- One sheet of a servo motor's stator, which stacks to 90 mm. Bonding varnish on the sheets is baked to hold the stack together. All positions are from the axis.
- Housing: aluminium, bored to 78 mm for a shrink fit of 0.06 to 0.09 mm. A groove at -x, 4.4 mm wide, reaches 40.1 mm out and may take torque when the fit slackens hot.
- Rotor: eight poles, 37.6 mm across, to run with 0.5 mm all round.
- Twelve coils, one on each tooth, wound in place from 0.56 mm wire by a needle that travels through the slots. Insulation 0.25 mm thick lines each slot; a wedge closes it.
- End insulators have three 1.8 mm pegs on a 72 mm circle, the first at +x.
- Field: 200 Hz. Peak torque on the stack: 14.4 N m.
- 720,000 a year.

At 720,000 a year only a progressive die makes sense. I take 0.5 mm M400-50A, a common grade that is still acceptable at 200 Hz, coated with bonding varnish: the sheet has no interlocks.

The outside is 78.06 mm and the bore 38.6 mm. Teeth are 7 mm wide with parallel sides, so flux density stays even along them and the slots widen outward for the wire. Each tooth's flux splits in two behind it, which needs 3.5 mm of back iron; there is at least 4 mm. The slot mouths are 2.2 mm wide to let the needle in. Shoulders 21 mm from the axis hold the wedge.

A 4 mm tab at -x reaches 39.8 mm from the axis. It clocks the stack in the housing's groove. At peak it carries 14,400 / 39.4 = 365 N over 90 mm, under 10 MPa. Three 2 mm holes for the pegs lie behind teeth, where the iron is widest.

CAD program (build123d, mm):

```python
"""Stator lamination."""

import math
from build123d import *

SLOTS = 12
SHEET_T = 0.5
STACK_SEAT_D = 78
STACK_SHRINK = 0.06  # 0.09 at most, and 0.12 in frost: the housing's thinnest walls stay elastic
TAB_W, TAB_TIP = 4, 39.8  # on each sheet; it clocks the stack on its way in, and backs up the shrink fit when hot
STATOR_BORE_D = 38.6
TOOTH_W = 7
SLOT_MOUTH_W = 2.2
SLOT_NEAR, SLOT_FAR = 21, 34.5  # axis to the slot's shoulders and to its floor
SLOT_R = 1
PUNCH_R = 0.25
PEG_COUNT = 3
PEG_CIRCLE_D = 72
PEG_HOLE_D = 2
TAN_HALF_SLOT = math.tan(math.radians(180 / SLOTS))
COS_HALF_SLOT = math.cos(math.radians(180 / SLOTS))


def slot_half_width(along):
    """Half the width of a stator slot, so far from the axis: its flanks are those of two parallel teeth."""
    return along * TAN_HALF_SLOT - TOOTH_W / 2 / COS_HALF_SLOT


def slot_corners():
    """One stator slot about +x, as corners (x, y, radius); its mouth runs into the bore."""
    side = [(STATOR_BORE_D / 2 - 1, SLOT_MOUTH_W / 2, 0), (SLOT_NEAR, SLOT_MOUTH_W / 2, PUNCH_R),
            (SLOT_NEAR, slot_half_width(SLOT_NEAR), PUNCH_R), (SLOT_FAR, slot_half_width(SLOT_FAR), SLOT_R)]
    return [(x, -y, r) for x, y, r in side] + side[::-1]


def slot_outline():
    corners = slot_corners()
    with BuildSketch() as slot:
        Polygon(*[(x, y) for x, y, r in corners], align=None)
        for x, y, r in corners:
            if r:
                fillet(slot.vertices().sort_by_distance((x, y, 0))[0], r)
    return slot.sketch


slot = slot_outline()
with BuildPart() as lamination:
    with BuildSketch():
        Circle((STACK_SEAT_D + STACK_SHRINK) / 2)
        RectangleRounded(TAB_TIP, TAB_W, PUNCH_R, align=(Align.MAX, Align.CENTER))
        Circle(STATOR_BORE_D / 2, mode=Mode.SUBTRACT)
        with PolarLocations(0, SLOTS, 180 / SLOTS):
            add(slot, mode=Mode.SUBTRACT)
        with PolarLocations(PEG_CIRCLE_D / 2, PEG_COUNT):
            Circle(PEG_HOLE_D / 2, mode=Mode.SUBTRACT)
    extrude(amount=SHEET_T)

result = lamination.part
```
